The fan of a household robot blows out through a flat plastic duct, and one wall of that duct is to be lined to take the edge off the noise. The channel is 23 mm wide and 20 mm high; the wall is straight for about 50 mm, up to a screw post at one end, and at least 15 mm of the width must stay open for the air. Quantity is 200,000 a year, and the air is filtered, warm and sometimes damp.

Open space for the air comes first. A lining 5 mm thick leaves 18 mm of the 23 mm width, so the duct keeps nearly four fifths of its section. What it does for the noise has to be tested.

The pad is 38 mm long, which fits the straight part of the wall and stays clear of the screw post. It is 21 mm high in a 20 mm channel, so roof and floor squeeze it by 1 mm in all. This helps the glue to hold it and leaves no slit for air to whistle through at its edges.

It is a plain rectangle with 2 mm corners, cut from foam sheet on a steel-rule die. A moulded shape would gain nothing on a flat wall.

CAD program (CadQuery, mm):

```python
"""Muffler foam."""

import cadquery as cq

MUFFLER = (38, 21)

foam = cq.Workplane("XY").box(*MUFFLER, 5, centered=(True, True, False)).edges("|Z").fillet(2)

result = foam
```
